Central body of a tiny servo, 300,000 a year. Millimetres; x from the output axis toward the motor, z from the servo's underside.

- Covers meet it at z 4.2 and 11.0; outline 16.6 × 8.1 from x −4.3. The upper cover's side walls, 6.9 apart inside, need centring.
- M1 screws pass at (−3.25, ±3.05) and (11.25, 3.05). Both covers have Ø0.94 pegs, 1.5 long, at (11.25, −3.05).
- Output shaft Ø0.8 at x 0.
- Fixed gear pin Ø0.6 at x 3.925, foot at z 6.2, loaded with 8.9 N.
- Gear Ø6.54 on the pin rests at z 8.55; another on the output axis at 9.65.
- Motor Ø4 at x 7.655, face at z 6.95; its Ø2.2 pinion hub passes upward.
- Sensor Ø5.6 × 2 under z 7.45, key 1.2 wide reaching x −3.2.
- Circuit board's top at z 4.8.
- Three Ø0.8 wires, centred at z 1.0, leave through the lower cover's 2.6 notch and need gripping.

The gear centres matter most, so one deck, z 7.45 to 8.25, locates both shafts. I mould the case in nylon with both bores in the same mould half. The pin's bore is 0.02 tight and 2.35 deep; the output shaft gets 0.03 of play.

A round pad carries the first gear. The second needs a higher seat, but the first gear's teeth reach within 0.66 of the output axis, so its seat is a crescent, open on that side.

Below the deck are a keyed pocket for the sensor and a 4.1 sleeve for the motor. Three ribs in the sleeve close to 3.98 and centre the motor while glue sets. Further ribs end at z 4.8 to seat the board.

Two tabs rise 0.5 above the upper seam and centre the cover's side walls. A tongue hangs over the lead's exit; its inner rib ends at z 1.28, so it bites 0.12 into the wires. Outer walls are 0.6 with 0.6° of draft, which thins them to 0.53 at the upper seam.

The model, in CadQuery:

```python
"""Middle case."""

import math
import cadquery as cq

LENGTH, WIDTH, CORNER = 16.6, 8.1, 0.4
OUTPUT_END = -4.3
MIDDLE = OUTPUT_END + LENGTH / 2
LOWER_SEAM = 4.2
UPPER_SEAM = 11.0
SEAM_BREAK = 0.1  # the chamfer that marks the upper seam
WALL, DRAFT = 0.6, 0.6  # wall and its draft in degrees
POST_LENGTHWISE, POST_ACROSS = 14.5, 6.1  # spacing of the corner posts
POST_RADIUS, ROOM_CORNER, FLOOR_ROUND = 1.0, 0.3, 0.15
SCREW_X, PEG_X = MIDDLE - POST_LENGTHWISE / 2, MIDDLE + POST_LENGTHWISE / 2
SCREW_SPOTS = [(SCREW_X, side * POST_ACROSS / 2) for side in (-1, 1)]
PEG_SPOT, BOTTOM_SCREW_SPOT = [(PEG_X, side * POST_ACROSS / 2) for side in (-1, 1)]  # at the motor end
PEG_HOLE = 1.0
PRESS = 0.02
RUNNING = 0.03
PEG_PLAY, GLUE_GAP = 0.06, 0.1  # at pegs and tabs; round motor and potentiometer
END_PLAY = 0.15  # each gear stack is drawn on its pad and can rise this far
PASSING = 2 * END_PLAY  # between wheels that pass over each other, so that half is left when one has risen
CLEAR, GAP, LEAD_IN = 0.1, 0.05, 0.1  # room between fixed pieces, overlap of features, and chamfer at a mouth
RECESS_TOP = 17.3
DECK_UNDER, DECK = 7.45, 8.25
TAB_WIDTH, TAB_DEPTH, TAB_ANGLE, TAB_RISE = 1.2, 0.55, 52, 0.5  # two tabs between the wheels centre the gear cover
PIN_PAD, CRESCENT = 1.8, (0.7, 1.3, 210)  # thrust pads under gears 1 and 2; the crescent leaves room for gear 1
SEAT_END = 1.4  # the potentiometer's seat joins the side walls up to here
BOARD_SEAT, MOTOR_FACE, PINION_WAY = 4.8, 6.95, 2.6  # the motor's sleeve and the ribs end at the board's seat
CRUSH_RIB = 0.5  # three round ribs in the sleeve centre the motor while its glue sets
TONGUE_WIDTH, TONGUE_PROUD, TONGUE_TOP, TONGUE_ROUND = 4.0, 0.6, 4.8, 0.2
RIB_X, RIB_WIDTH, RIB_DEPTH = (-1.95, 4.7), 0.8, 0.6  # ribs that seat the board
NOTCH_WIDTH = 2.6  # for the lead
MOTOR_CENTRES, CENTRES = 3.73, 3.925  # motor to gear pin, and gear pin to output
PIN_X, MOTOR_X = CENTRES, CENTRES + MOTOR_CENTRES
FACE_1 = 0.8
GEAR_1_Z = DECK + PASSING
GEAR_2_Z = GEAR_1_Z + FACE_1 + PASSING
PIN, PIN_LENGTH = 0.6, 11  # pressed to the floor of its bore in the deck, it reaches 1 mm into the cover
PIN_Z = RECESS_TOP - CLEAR - PIN_LENGTH
CASE_CLEAR = 1.1
MOTOR = 4.0
POT, POT_HEIGHT, POT_KEY, POT_KEY_REACH = 5.6, 2.0, 1.2, 3.2
POT_SHAFT = 0.8
POT_Z = DECK_UNDER - POT_HEIGHT
LEAD_WIRE = 0.8
LEAD_PINCH = 0.12  # the tongue's rib bites this far into the insulation
LEAD_Z = WALL + LEAD_WIRE / 2


def level(z):
    return cq.Workplane("XY", origin=(0, 0, z))


def block(x, z, length, width, height):
    """A box from x and z onwards, centred across the case."""
    return cq.Workplane("XY", origin=(x, 0, z)).box(length, width, height, centered=(False, True, False))


def case_outline():
    outline = cq.Sketch().rect(LENGTH, WIDTH).vertices().fillet(CORNER).reset()
    return outline.moved(cq.Location((MIDDLE, 0, 0)))


def room_outline():
    """The room inside the walls, between the four corner posts."""
    at_posts = cq.selectors.BoxSelector(
        (-POST_LENGTHWISE / 2, -POST_ACROSS / 2, -1), (POST_LENGTHWISE / 2, POST_ACROSS / 2, 1)
    )
    room = (
        cq.Sketch()
        .rect(LENGTH - 2 * WALL, WIDTH - 2 * WALL)
        .rarray(POST_LENGTHWISE + 2, POST_ACROSS + 2, 2, 2)
        .rect(2 + 2 * POST_RADIUS, 2 + 2 * POST_RADIUS, mode="s")
        .reset()
        .vertices(-at_posts)
        .fillet(ROOM_CORNER)
        .reset()
        .vertices(at_posts)
        .fillet(POST_RADIUS)
        .reset()
    )
    return room.moved(cq.Location((MIDDLE, 0, 0)))


def ribs_outline(places):
    """Upright ribs on both side walls."""
    spots = [(x, side * (WIDTH / 2 - WALL - RIB_DEPTH / 4)) for x in places for side in (-1, 1)]
    return cq.Sketch().push(spots).rect(RIB_WIDTH, 1.5 * RIB_DEPTH).reset()


def tabs(back, start, height, taper=0):
    """A tab on each side wall, where the two stacks of wheels leave room; its back lies at y = back."""
    root = WIDTH / 2 - WALL + GAP
    tip = root - TAB_DEPTH
    back_half, tip_half = [TAB_WIDTH / 2 - (root - y) / math.tan(math.radians(TAB_ANGLE)) for y in (back, tip)]
    tab = (
        cq.Workplane("XY", origin=(PIN_X / 2, 0, start))
        .polyline([(-tip_half, tip), (tip_half, tip), (back_half, back), (-back_half, back)])
        .close()
        .extrude(height, taper=taper)
    )
    return tab.mirror("XZ", union=True)


def sector(inner, outer, angle):
    """Part of a ring about the output axis, centred on the side away from the gear pin."""
    across, along = math.sin(math.radians(angle / 2)), -math.cos(math.radians(angle / 2))
    return (
        level(DECK)
        .moveTo(inner * along, inner * across)
        .threePointArc((-inner, 0), (inner * along, -inner * across))
        .lineTo(outer * along, -outer * across)
        .threePointArc((-outer, 0), (outer * along, outer * across))
        .close()
    )


def drafted(outline, start, end):
    """Prisms of the outline along Z that narrow by the draft from start to end."""
    return level(start).placeSketch(outline).extrude(end - start, taper=DRAFT)


def bore(x, y, diameter, start, end):
    """A bore along Z whose mouth at start has a lead-in; it is subtracted from a piece."""
    way = math.copysign(1, end - start)
    lead = min(LEAD_IN, diameter / 12)
    return (
        cq.Workplane("XZ", origin=(x, y, 0))
        .polyline([
            (0, start),
            (diameter / 2 + lead, start),
            (diameter / 2, start + way * lead),
            (diameter / 2, end),
            (0, end),
        ])
        .close()
        .revolve(360, (0, 0, 0), (0, 1, 0))
    )


case = drafted(case_outline(), LOWER_SEAM, UPPER_SEAM).faces(">Z").edges().chamfer(SEAM_BREAK)
case = case.cut(drafted(room_outline(), LOWER_SEAM, DECK_UNDER).faces(">Z").edges().fillet(FLOOR_ROUND))
mouth = case.faces("<Z").val().innerWires()[0]
case = case.newObject(mouth.Edges()).chamfer(LEAD_IN)  # it leads the board in

# Above the deck: the tabs that centre the gear cover, and the pads that carry gears 1 and 2
case = case.cut(drafted(room_outline(), UPPER_SEAM, DECK))
case = case.union(tabs(WIDTH / 2 - WALL + GAP, DECK, UPPER_SEAM - DECK))
case = case.union(tabs(WIDTH / 2 - WALL - PEG_PLAY / 2, UPPER_SEAM, TAB_RISE, taper=10 * DRAFT))
case = case.union(level(DECK).center(PIN_X, 0).circle(PIN_PAD / 2).extrude(GEAR_1_Z - DECK))
case = case.union(sector(*CRESCENT).extrude(GEAR_2_Z - DECK))

# Under the deck: seat of the potentiometer, boss of the gear pin, motor sleeve and board ribs
wall_to_wall = WIDTH - WALL
seat = (
    level(POT_Z)
    .circle(POT / 2 + WALL)
    .extrude(POT_HEIGHT)
    .union(block(OUTPUT_END + WALL / 2, POT_Z, SEAT_END - OUTPUT_END - WALL / 2, wall_to_wall, POT_HEIGHT))
    .union(block(0, POT_Z, MOTOR_X, PIN + 2 * WALL, POT_HEIGHT))
)
case = case.union(seat)
sleeve = cq.Sketch().push([(MOTOR_X, 0)]).circle((MOTOR + GLUE_GAP) / 2 + WALL).reset()
sleeve_ribs = cq.Sketch().push([(MOTOR_X, 0)]).rect(RIB_WIDTH, wall_to_wall).reset()
for outline in (sleeve, sleeve_ribs, ribs_outline(RIB_X)):
    case = case.union(drafted(outline, DECK_UNDER, BOARD_SEAT))

# Keyed pocket of the potentiometer, and the bores of the three axes
case = case.cut(bore(0, 0, POT + GLUE_GAP, POT_Z, DECK_UNDER))
case = case.cut(block(-POT_KEY_REACH - CLEAR, POT_Z, POT_KEY_REACH + CLEAR, POT_KEY + CLEAR, POT_HEIGHT))
case = case.cut(bore(0, 0, POT_SHAFT + RUNNING, DECK_UNDER, DECK))
case = case.cut(bore(PIN_X, 0, PIN - PRESS, GEAR_1_Z, PIN_Z))
case = case.cut(bore(MOTOR_X, 0, MOTOR + GLUE_GAP, BOARD_SEAT, MOTOR_FACE))
crush_rib = (
    cq.Workplane("XZ", origin=(MOTOR_X + (MOTOR - PRESS + CRUSH_RIB) / 2, 0, 0))
    .polyline([
        (0, BOARD_SEAT + LEAD_IN),
        (CRUSH_RIB / 4, BOARD_SEAT + LEAD_IN),
        (CRUSH_RIB / 2, BOARD_SEAT + CRUSH_RIB),
        (CRUSH_RIB / 2, MOTOR_FACE),
        (0, MOTOR_FACE),
    ])
    .close()
    .revolve(360, (0, 0, 0), (0, 1, 0))
)
for angle in (0, 120, 240):
    case = case.union(crush_rib.rotate((MOTOR_X, 0, 0), (MOTOR_X, 0, 1), angle))
pinion_way = cq.Solid.makeCone(
    PINION_WAY / 2 + 0.2, PINION_WAY / 2, DECK - MOTOR_FACE, cq.Vector(MOTOR_X, 0, MOTOR_FACE), cq.Vector(0, 0, 1)
)
case = case.cut(cq.Workplane(obj=pinion_way))

for x, y in SCREW_SPOTS:
    case = case.cut(bore(x, y, CASE_CLEAR, UPPER_SEAM, LOWER_SEAM))
case = case.cut(bore(*BOTTOM_SCREW_SPOT, CASE_CLEAR, LOWER_SEAM, UPPER_SEAM))
for seam in (LOWER_SEAM, UPPER_SEAM):
    case = case.cut(bore(*PEG_SPOT, PEG_HOLE, seam, (LOWER_SEAM + UPPER_SEAM) / 2))

# The tongue covers the notch in the bottom cover; its inner rib grips the lead
grip = LEAD_Z + LEAD_WIRE / 2 - LEAD_PINCH
tongue_x = OUTPUT_END - CLEAR - TONGUE_PROUD
case = (
    case.union(block(tongue_x, grip, TONGUE_PROUD, TONGUE_WIDTH, LOWER_SEAM - grip))
    .union(block(OUTPUT_END - CLEAR, grip, WALL * 0.75, NOTCH_WIDTH - CLEAR, LOWER_SEAM - grip))
    .union(block(tongue_x, LOWER_SEAM, TONGUE_PROUD + WALL / 2, TONGUE_WIDTH, TONGUE_TOP - LOWER_SEAM))
)
case = case.faces("<X").edges().fillet(TONGUE_ROUND)

result = case
```
